The thrust bearings of an actuator's drive screw need a seat that passes the whole thrust into the body. Datum: floor of the body's rear seat, z rearward.

- Body: M36 x 1 internal thread, z 1.5 to 10.5, then a plain 36.5 mm bore to the body's end at z 20.5. The floor is a ring that starts at 32 mm diameter.
- Bearings: two, 22 mm outside, z 8 to 22. Inner rings are 12.5 mm across and turn.
- A clamp ring, M24 x 1 and 6 mm long, presses on the outer rings from behind.
- A 13 mm shaft head turns just ahead of the bearings.
- A stop bumper, 29 x 20 x 2 mm, is centred on the front face.
- The rear case is centred by this part in a 32 mm bore, z 21.8 to 28.5. A pulley starts at z 29.
- Load: 540 N both ways.
- 3,000 a year.

Everything here has to run true to one axis, so the part is turned from 6061-T6. Bearing seat, clamp thread and both rear pilots come from one chucking.

The M36 x 1 nose pulls the front face onto the body's floor. Tightened to 15 N m it clamps with about 15 / (0.2 × 0.036) = 2 kN, so 540 N doesn't lift it. The 36.46 mm pilot behind centres it in the body. Its rear step stops at z 20.3, inside the body's end, so the case can seat on the body.

The bearing seat ends at z 21.5, and the bearings stand 0.5 mm proud for the clamp ring. At the front an 18.5 mm bore leaves a 1.75 mm shoulder that touches only the outer ring.

The tail, 31.96 mm across, centres the case and ends at z 28. Two flats 30 mm apart on its last 4 mm take the spanner. A 1 mm lip, 20 mm across, centres the bumper.

The model, in build123d:

```python
"""Bearing holder."""

import math
from build123d import *

EDGE, LEAD_IN = 0.3, 0.5
REAR_SEAT_D, REAR_SEAT_L, REAR_PILOT_L, REAR_THREAD = 36.5, 20.5, 10, 36  # the bearing holder screws in against the seat's floor
RELIEF_W, RELIEF = 1.5, 1.5  # width of a thread relief, and what it takes off the diameter
ROD_D = 20
SLIP = 0.04
BEARING_D = 22
BEARING_W = 7
BEARING_Z = 8
HOLDER_L, HOLDER_PILOT, HOLDER_THREAD, HOLDER_BORE = 28, 32, 24, 18.5
STOPPER_Z = BEARING_Z + 2 * BEARING_W
HOLDER_SHOULDER, HOLDER_NOSE = REAR_SEAT_L - 0.2, REAR_SEAT_L - REAR_PILOT_L + 0.5  # both steps stand clear of housing and body
HOLDER_AF, HOLDER_FLAT_L = 30, 4  # spanner flats
HOLDER = [(ROD_D, -1, EDGE), (ROD_D, 0), (REAR_THREAD, 0, 0.7), (REAR_THREAD, HOLDER_NOSE), (REAR_SEAT_D - SLIP, HOLDER_NOSE + LEAD_IN),
          (REAR_SEAT_D - SLIP, HOLDER_SHOULDER, 0.2), (HOLDER_PILOT - SLIP, HOLDER_SHOULDER),
          (HOLDER_PILOT - SLIP, HOLDER_L, LEAD_IN), (HOLDER_THREAD, HOLDER_L, EDGE),
          (HOLDER_THREAD, STOPPER_Z - 0.5), (BEARING_D, STOPPER_Z - 0.5, EDGE), (BEARING_D, BEARING_Z), (HOLDER_BORE, BEARING_Z),
          (HOLDER_BORE, 2), (15, 2), (15, -1)]
HOLDER_NOSE_RELIEF = (REAR_THREAD - RELIEF, HOLDER_NOSE - RELIEF_W, RELIEF_W)
HOLDER_RELIEF = (HOLDER_THREAD + 0.4, STOPPER_Z - 0.5, RELIEF_W)
ABOVE = (Align.CENTER, Align.CENTER, Align.MIN)


def chamfered(profile):
    """The corners of a closed turned profile, with its chamfers cut."""
    corners = []
    for k, (d, z, *chamfer) in enumerate(profile):
        for d1, z1, *_ in (profile[k - 1], profile[(k + 1) % len(profile)]) if chamfer else ():
            share = chamfer[0] / math.hypot((d1 - d) / 2, z1 - z)
            corners.append((d + (d1 - d) * share, z + (z1 - z) * share))
        if not chamfer:
            corners.append((d, z))
    return corners


def half_section(profile):
    with BuildSketch(Plane.XZ) as section:
        with BuildLine():
            Polyline([(d / 2, z) for d, z in chamfered(profile)], close=True)
        make_face()
    return section.sketch


def groove_section(groove, mouth):
    d, z, width = groove
    return half_section([(d, z), (d, z + width), (mouth, z + width), (mouth, z)])


def spanner_flats(across, z, length):
    """What two flats take away, from z rearward."""
    with BuildPart() as cut:
        with Locations((0, 0, z)), GridLocations(2 * across, 0, 2, 1):
            Box(across, across, length, align=ABOVE)
    return cut.part


with BuildPart() as holder:
    revolve(half_section(HOLDER), Axis.Z)
    revolve(groove_section(HOLDER_RELIEF, BEARING_D + 2 * EDGE), Axis.Z, mode=Mode.SUBTRACT)
    revolve(groove_section(HOLDER_NOSE_RELIEF, REAR_SEAT_D), Axis.Z, mode=Mode.SUBTRACT)
    add(spanner_flats(HOLDER_AF, HOLDER_L - HOLDER_FLAT_L, HOLDER_FLAT_L), mode=Mode.SUBTRACT)

result = holder.part
```
